A desk figure stands on two of these, set 62 mm apart, and it must not tip on a 10 degree slope. The figure weighs 252 g with its hands full, and its centre of mass is 80 mm up and about 4 mm ahead of the feet's middle. From the middle of the sole, the ankle's axis runs sideways 16 mm up. On it sits a knurled brass axle, 6.5 mm across and 9.4 mm long, with a collar 7.5 mm across and 1.2 mm long at the outer end. Two steel strips, 7 mm wide with round ends, are clamped against the axle's ends with 230 N and swing 15 degrees each way from upright. A leaning hand brings 50 N down on each foot, and knocks reach 10 N. Indoors, 100 a year.

Standing on 10 degrees needs 80 x tan 10 + 4 = 18 mm of sole ahead of the middle. The foot is a flat cone of 21.5 mm radius, which bears out to 21.1 mm and leaves a margin.

A ridge runs fore and aft over the cone and holds the axle. Between its flat recesses it is 8.6 mm thick, so the 9.4 mm axle stands 0.4 mm proud at each end. The strips then clamp brass; nylon under a steady 230 N would creep and the joint would go slack. The recesses have a 4.2 mm radius round the axis, clear of the strips' ends, and open upward at 15 degrees for the swing.

It is sintered in PA12, with the sole hollowed to save weight, to a wall of 2.2 mm on top and about 2.6 mm round the side; the hollow is open below, so the powder falls out. The axle's hole is drilled to 6.4 mm afterwards, because a press fit needs a truer bore than sintering gives. It is sintered at 5.8 mm, so the drill cuts 0.3 mm a side; its lead-in opens to 6.6 mm, which leaves the 7.5 mm collar a stop 0.45 mm wide. Sintered at 6.4 mm, the hole would leave the drill nothing to true, and its lead-in would open to 7.2 mm and leave a stop only 0.15 mm wide. Paint finishes it.

CAD program (CadQuery, mm):

```python
"""Foot. A cone with a ridge fore and aft; its origin is the middle of the sole, and the axle's collar lies at +x."""

import math
import cadquery as cq

SNUG = 0.2  # play at each side of the axle's collar in its seat
LEAD_IN = 0.4
ANKLE_Z = 16
FOOT_R, FOOT_RIM, FOOT_TOP_R, FOOT_H, RIDGE_H, FOOT_WALL = 21.5, 1.5, 17.5, 10, 21.8, 2
RIDGE_TOP_W, RIDGE_ROOT_W, RIDGE_BLEND, FOOT_EDGE = 8.6, 15.5, 2, 0.8
ANKLE_W = 9.4
ANKLE_SEAT_R = 4.2
AXLE_PROUD = 0.4
COLLAR_D, COLLAR_L, AXLE_HOLE = 7.5, 1.2, 5.8  # its stop, and the hole as sintered, which is drilled to 6.4 before the axle is pressed in
SET_RANGE = 15  # of hips and ankles, each way


def sin(degrees):
    return math.sin(math.radians(degrees))


def cos(degrees):
    return math.cos(math.radians(degrees))


rise = RIDGE_H - FOOT_H
foot = (
    cq.Workplane("XZ")
    .moveTo(0, 0)
    .lineTo(FOOT_R - LEAD_IN, 0)
    .lineTo(FOOT_R, LEAD_IN)
    .lineTo(FOOT_R, FOOT_RIM)
    .lineTo(FOOT_TOP_R, FOOT_H)
    .radiusArc((0, RIDGE_H), -(FOOT_TOP_R**2 + rise**2) / (2 * rise))
    .close()
    .revolve(360, (0, 0, 0), (0, 1, 0))
)

scoop = (
    cq.Workplane("XZ")
    .polyline([(RIDGE_ROOT_W / 2, FOOT_H + 0.2), (FOOT_R, FOOT_H + 0.2), (FOOT_R, RIDGE_H), (RIDGE_TOP_W / 2, RIDGE_H)])
    .close()
    .extrude(FOOT_R, both=True)
    .edges("|Y").edges("<Z").edges("<X")
    .fillet(RIDGE_BLEND)
    .mirror("YZ", union=True)
)
foot = foot.cut(scoop)
foot = (
    foot.faces("%PLANE or %CYLINDER")
    .filter(lambda face: face.Center().z > FOOT_H)
    .edges("not %LINE")
    .fillet(FOOT_EDGE)
)

# flat recesses, which open upward for the strips to swing
x, y = ANKLE_SEAT_R * cos(SET_RANGE), -ANKLE_SEAT_R * sin(SET_RANGE)
recess = (
    cq.Workplane("YZ", origin=(ANKLE_W / 2 - AXLE_PROUD, 0, ANKLE_Z))
    .moveTo(-x, y)
    .threePointArc((0, -ANKLE_SEAT_R), (x, y))
    .lineTo(x + rise * sin(SET_RANGE), y + rise * cos(SET_RANGE))
    .lineTo(-x - rise * sin(SET_RANGE), y + rise * cos(SET_RANGE))
    .close()
    .extrude(RIDGE_ROOT_W / 2)
    .mirror("YZ", union=True)
)
foot = foot.cut(recess)

# the axle's hole and its collar's seat
foot = (
    foot.copyWorkplane(cq.Workplane("YZ", origin=(ANKLE_W / 2 - COLLAR_L, 0, ANKLE_Z)))
    .circle(COLLAR_D / 2 + SNUG)
    .extrude(COLLAR_L, combine="cut")
    .pushPoints([(0, 0)])
    .cskHole(AXLE_HOLE, AXLE_HOLE + 2 * LEAD_IN, 90, depth=ANKLE_W)
)

# hollow sole
hollow = (
    cq.Workplane("XZ")
    .polyline([(0, 0), (FOOT_R - FOOT_WALL, 0), (FOOT_TOP_R - FOOT_WALL, FOOT_H - FOOT_WALL), (0, FOOT_H - FOOT_WALL)])
    .close()
    .revolve(360, (0, 0, 0), (0, 1, 0))
)

result = foot.cut(hollow)
```
